Please design the front right side cover of a floor grinding robot. Datum: the floor under the drive axle, x forward, z up.

- Its outer face lies 450 mm from the centreline, flush with the covers behind, which end at x −463 and reach down to z 270. The frame's face is at 448, with M8 threads at x −427 and −178, z 295.
- The drive wheel, 310 mm across, turns at x 0, z 155, and is flush with the cover.
- The hood's top is at z 1,440. At x 166 it falls at 36 degrees for 658 mm. It is 2 mm thick, and its M5 screws enter square to the slope at 40, 330 and 620 mm along it, 18 mm inside the outer face.
- A bumper bar starts at x 88, z 370 to 430.
- Two removable hatches need access: 568 × 740 mm centred at x −126, z 1,020, and 444 × 208 at x −195, z 491. Each is screwed to a 5 mm steel frame of its own, which is welded behind the cover's opening.
- A 350 g camera hangs inside on two M5 screws at x 547, z 1,062 ± 27.5.

100 a year, indoors, dusty.

One sheet of 2 mm DC01 fills the gap between frame and outer face. It is laser cut and has a single fold, so it needs no tooling.

The outline follows the neighbours. It stops 1 mm short of the rear covers, clears the tyre by 13 mm with an arch of 168 mm radius, and ends at x 82 behind the bumper bar. From there its edge slants up and forward to the hood's lip.

Along the slope a 30 mm flange turns inward. It stiffens the long free edge and gives the hood something to sit on. Three 6.4 mm holes in it take M5 clinch nuts, since the sheet alone is too thin for threads.

The hatch openings are 3 mm larger than the hatches, which leaves a 1.5 mm gap all round. Two 9 mm holes take the M8 frame screws, and two 5.5 mm holes the camera's.

The model, in CadQuery:

```python
"""Right cheek, drawn flat: x is forward, y is the height above the floor (the brief's z), and z points outward from the outer face."""

from math import cos, radians, sin
import cadquery as cq

HALF = 450
TOP = 1440
HEM = 270
SKIN, SEAM = 2, 1.5  # covers are bent with an inside radius of one thickness
STEP_X = -463  # where the roof steps down to the hood
HOOD_X, HOOD_ANGLE, HOOD_LEN, HOOD_FLANGE = 166, 36, 658, 30
CHEEK_X, ARCH_R = 82, 168
BUMPER_Z = 370
BUMPER_H = 60
DECK_Z = 275
TUBE = 40
SILL_Z = DECK_Z + TUBE / 2
FRONT_SILL_SCREWS = (-427, -178)
HOOD_SCREWS, HOOD_SCREW_Y = (40, 330, 620), 432
TALL_HATCH = (-126, 1020, 568, 740)
LOW_HATCH = (-195, 491, 444, 208)
CAMERA_X, CAMERA_Z, CAMERA_PITCH = 547, 1062, 55
WHEEL_R = 155
CLEAR = {3: 3.4, 4: 4.5, 5: 5.5, 6: 6.6, 8: 9, 10: 11, 12: 13.5, 16: 17.5}
CLINCH = {3: 4.2, 4: 5.4, 5: 6.4, 6: 8.7}  # holes of self-clinching nuts and standoffs
SIDES = (-1, 1)


def polar(r, angle, about=(0, 0)):
    return about[0] + r * cos(radians(angle)), about[1] + r * sin(radians(angle))


def slope(along, under=0):
    """x and z of a point on the hood's slope, or square under it."""
    return polar(under, -90 - HOOD_ANGLE, polar(along, -HOOD_ANGLE, (HOOD_X, TOP)))


back = [(STEP_X + 1, TOP - SKIN - 0.2), (STEP_X + 1, HEM)]
edge = [slope(HOOD_LEN - 20, 3 * SKIN), slope(22, 3 * SKIN)]
rim = [(CHEEK_X, HEM), (CHEEK_X, BUMPER_Z + BUMPER_H), slope(HOOD_LEN, SKIN + 0.2), slope(HOOD_LEN - 17, SKIN + 0.2), slope(HOOD_LEN - 17, 3 * SKIN + 1), slope(HOOD_LEN - 20, 3 * SKIN + 1),
       *edge, slope(22, 3 * SKIN + 1), slope(19, 3 * SKIN + 1), slope(19, SKIN + 0.2), slope(1, SKIN + 0.2), *back]

sheet = (
    cq.Workplane("XY")
    .polyline(rim).close().extrude(-SKIN)
    .moveTo(0, WHEEL_R).circle(ARCH_R).cutBlind(-SKIN)
)
for x, z, width, height in (TALL_HATCH, LOW_HATCH):
    sheet = sheet.moveTo(x, z).rect(width + 2 * SEAM, height + 2 * SEAM).cutBlind(-SKIN)
sheet = (
    sheet
    .pushPoints([(x, SILL_Z) for x in FRONT_SILL_SCREWS]).circle(CLEAR[8] / 2).cutBlind(-SKIN)
    .pushPoints([(CAMERA_X, CAMERA_Z + s * CAMERA_PITCH / 2) for s in SIDES]).circle(CLEAR[5] / 2).cutBlind(-SKIN)
)

# the hood flange: a bend and its straight leg
down_slope = (*polar(1, -HOOD_ANGLE), 0)
outward = (*polar(1, 90 - HOOD_ANGLE), 0)
centre = (0, -2 * SKIN)
flange = (
    cq.Workplane(cq.Plane(origin=(*edge[1], 0), xDir=outward, normal=down_slope))
    .moveTo(0, 0)
    .threePointArc(polar(2 * SKIN, 45, centre), (2 * SKIN, -2 * SKIN))
    .lineTo(2 * SKIN, -HOOD_FLANGE)
    .lineTo(SKIN, -HOOD_FLANGE)
    .lineTo(SKIN, -2 * SKIN)
    .threePointArc(polar(SKIN, 45, centre), (0, -SKIN))
    .close()
    .extrude(HOOD_LEN - 20 - 22)
)
hood_holes = (
    cq.Workplane(cq.Plane(origin=(*slope(0, SKIN), HOOD_SCREW_Y - HALF), xDir=down_slope, normal=outward))
    .pushPoints([(along, 0) for along in HOOD_SCREWS])
    .circle(CLINCH[5] / 2)
    .extrude(-SKIN)
)

result = sheet.union(flange).cut(hood_holes)
```
